This is the fixed post of a measuring arm's base; the arm's vertical shaft turns in it. Heights are from the top face of the base below.
- Base: 72 mm bore; six M5 screws from below on a 91 mm circle.
- Shaft bearings: two sealed 25 x 47 x 12 with a 56 mm spacer, top face at 82; clamping nut M50 x 1 from -3 to 1.
- Encoder board: 64 mm across, seated at -9.5, three M2 screws on a 58.5 mm circle.
- Dust can: 65 mm bore, pushed on from below up to -3.
- Ring bearing: 110 x 126 x 8, standing at 4 and held by retaining compound; it brings up to 43 N m.
- Turning parts above: shaft head 44 mm across from 85; yoke 101 mm across its corners from 93, inside the post's rim; cover 108 mm across from 97.7 at the sides and 98.2 at front and back. A skirt of 112 mm bore turns round the post.
- Loads on the shaft: a side push of 30 N at 144, and 11 N m when the forearm is held out sideways.
- Workshop dust; 600 a year.

Two loads arrive here, and they should not meet above the screws. The ring bearing's 43 N m goes into a 114.5 mm flange, 4 mm thick, right above the screws: 4 x 43 / (6 x 0.091) = 315 N on the worst one. The shaft's bearings sit in an inner tube of their own with 3.5 to 4 mm of wall. The 30 N push and the 11 N m put at most 60 + 11 / 0.068 = 222 N on the upper bearing. They end in the same six screws: with 30 x 0.144 + 11 = 15 N m more, the worst screw gets up to 4 x 58 / (6 x 0.091) = 425 N, which is little for an M5.

An outer skin, 108 mm across and 2.5 mm thick, rises to 97. It leaves a gap of 0.7 mm at the sides and 1.2 mm at front and back under the turning cover. That keeps chips out; fine dust gets in, and the shaft bearings' own seals must stop it. Tube, floor and skin in one piece suit an investment casting in A356, open at the top so that the mould material comes out. Six bosses give the M5 threads 12 mm of length.

Pilot, the face round it, the shaft bearings' seats and nut thread are then turned in one chucking, so that the shaft stands square to the base. Below them a 65 mm spigot takes board and can.

The model, in build123d:

```python
"""Column. The brief's height 0, the top face of the base, is z = 216 here."""

import math
from build123d import *

PITCH = {2: 0.4, 2.5: 0.45, 3: 0.5, 4: 0.7, 5: 0.8, 6: 1, 8: 1.25, 10: 1.5}
BEARINGS = {"71903": (17, 21.2, 30, 7), "7005": (25, 32, 47, 12), "6808": (40, 44, 52, 7), "K11008": (110, 115, 126, 8)}  # bore, inner ring, outside, width
EDGE = 0.3
LEAD_IN = 0.5
RETAINED = 0.04
CORE_Z = (105.5, 216)
CORE_BORE = 72
COLUMN_D, COLUMN_TOP, COLUMN_FLANGE_Z, A1_BEARING_Z = 108, 313, 220, 298
CAN_SEAT = 65
SETS = {"base": ("7005", 56), "arm": ("71903", 26), "wrist": ("71903", 16)}  # bearing, spacer length
BOARD_D = {"base": 64, "arm": 54, "wrist": 42}  # encoder boards
BOARD_UP = 11.5
DOWN = (Align.CENTER, Align.CENTER, Align.MAX)
ADD = Mode.ADD
CUT = Mode.SUBTRACT


def sin(degrees):
    return math.sin(math.radians(degrees))


def cos(degrees):
    return math.cos(math.radians(degrees))


def level(z):
    """The plane of a plan (x, y) at height z."""
    return Plane.XY.offset(z)


def outline(points, plane=Plane.XY):
    """A sketch through corners (u, v), rounded corners (u, v, radius) and arcs ("via", u, v)."""
    edges = []
    for k, p in enumerate(points):
        after = points[(k + 1) % len(points)]
        if p[0] == "via":
            edges.append(Edge.make_three_point_arc(points[k - 1][:2], p[1:], after[:2]))
        elif after[0] != "via":
            edges.append(Edge.make_line(p[:2], after[:2]))
    face = Face(Wire(edges))
    for u, v, radius in (p for p in points if p[0] != "via" and len(p) == 3):
        face = face.fillet_2d(radius, [face.vertices().sort_by_distance((u, v, 0))[0]])
    return plane.location * (face if face.normal_at().Z > 0 else -face)


def half_section(points, place=Location()):
    """The half section of a turned piece from (diameter, z) or (diameter, z, chamfer); other square outside corners are broken."""
    corners = [Vector(p[0] / 2, p[1]) for p in points]
    sense = sum(a.cross(b).Z for a, b in zip(corners, corners[1:] + corners[:1]))
    broken = []
    for k, (p, here) in enumerate(zip(points, corners)):
        back, on = corners[k - 1] - here, corners[(k + 1) % len(corners)] - here
        square = abs(back.dot(on)) < 1e-6 and on.cross(back).Z * sense > 0 and here.X > 0 and min(back.length, on.length) > 2.5 * EDGE
        size = p[2] if len(p) > 2 else EDGE * square
        broken += [here + back.normalized() * size, here + on.normalized() * size] if size else [here]
    return place * outline([(c.X, c.Y) for c in broken], Plane.XZ)


def turned(points, place=Location(), mode=ADD):
    """Revolves a half section about the z axis of place."""
    revolve(half_section(points, place), Axis.Z.located(place), mode=mode)


def seat(at, out=(0, 0, 1)):
    """A place on a face, with z pointing out of it."""
    return Location(Plane(at, z_dir=out))


def bolt_circle(count, d, z, out=1, start=0):
    return [seat((d / 2 * cos(a), d / 2 * sin(a), z), (0, 0, out)) for a in (start + 360 * k / count for k in range(count))]


def lifted(seats, by):
    return [s * Pos(0, 0, by) for s in seats]


def plug(seats, d, depth, mode=ADD):
    """A round body under each seat."""
    with Locations(*seats):
        Cylinder(d / 2, depth, align=DOWN, mode=mode)


def drill(seats, d, depth):
    plug(seats, d, depth, CUT)


def tap(seats, m, depth):
    """A blind thread, with its tap drill three pitches deeper."""
    drill(seats, m, depth)
    drill(seats, m - PITCH[m], depth + 3 * PITCH[m])


COLUMN_SCREWS = bolt_circle(6, 91, CORE_Z[1] - 6, -1)


def stack(kind):
    """Length over both bearings."""
    size, spacer = SETS[kind]
    return 2 * BEARINGS[size][3] + spacer


def ring_thread(kind):
    return 50 if kind == "base" else 32


def board_screws(size, z):
    return bolt_circle(3, BOARD_D[size] - 5.5, z, start=90)


def bearing_bore(kind, size):
    """The post's bore, from the board's seat to the bearings' shoulder; z is 0 at the shoulder and runs down the standing post."""
    end, outside, m, room = stack(kind), BEARINGS[SETS[kind][0]][2], ring_thread(kind), max(BOARD_D[size] - 10, 33)
    return [(room, end + BOARD_UP), (room, end + 5), (m, end + 5, 0), (m, end + 1, 0), (m + 0.4, end + 1), (m + 0.4, end - 1), (outside, end - 1, LEAD_IN), (outside, 0), (outside - 4, 0)]


def as_cutter(points):
    """A bore's outline as a half section to cut with: it keeps its lead-ins and has no other broken corners."""
    return [(*p, 0)[:3] for p in points]


A1 = Pos(0, 0, A1_BEARING_Z) * Rot(180, 0, 0)


def column_casting(stock=0):
    low, board = CORE_Z[1], A1_BEARING_Z - stack("base") - BOARD_UP
    with BuildPart() as column:
        turned([(42, low - 3 - stock), (42, A1_BEARING_Z + 2), (54, A1_BEARING_Z + 2), (55, low + 8), (61, low + 5), (COLUMN_D - 5, low + 5), (COLUMN_D - 5, COLUMN_TOP, 0), (COLUMN_D, COLUMN_TOP, 0),
                (COLUMN_D, COLUMN_FLANGE_Z + 8), (110 - RETAINED + 2 * stock, COLUMN_FLANGE_Z + 8, LEAD_IN), (110 - RETAINED + 2 * stock, COLUMN_FLANGE_Z + stock), (114.5 + 2 * stock, COLUMN_FLANGE_Z + stock), (114.5 + 2 * stock, low - stock),
                (CORE_BORE - 0.05 + 2 * stock, low - stock), (CORE_BORE - 0.05 + 2 * stock, low - 3 - stock), (CAN_SEAT + 2 * stock, low - 3 - stock), (CAN_SEAT + 2 * stock, board - stock), (52, board - stock, 0), (52, low - 3 - stock)])
        for k in range(len(COLUMN_SCREWS)):  # bosses for the screws from the base
            extrude(Rot(0, 0, 360 * k / len(COLUMN_SCREWS)) * outline([(40, -5.5, 5), (53, -5.5), (53, 5.5), (40, 5.5, 5)], level(low + 2)), 10)
    return column.part


with BuildPart() as column:
    add(column_casting())
    turned([(0, stack("base") + BOARD_UP), *as_cutter(bearing_bore("base", "base")), (43, -3, 0), (0, -3)], A1, CUT)
    drill(lifted(COLUMN_SCREWS, -6), 5, 12)
    tap([A1 * s for s in board_screws("base", stack("base") + BOARD_UP)], 2, 5)

result = column.part
```
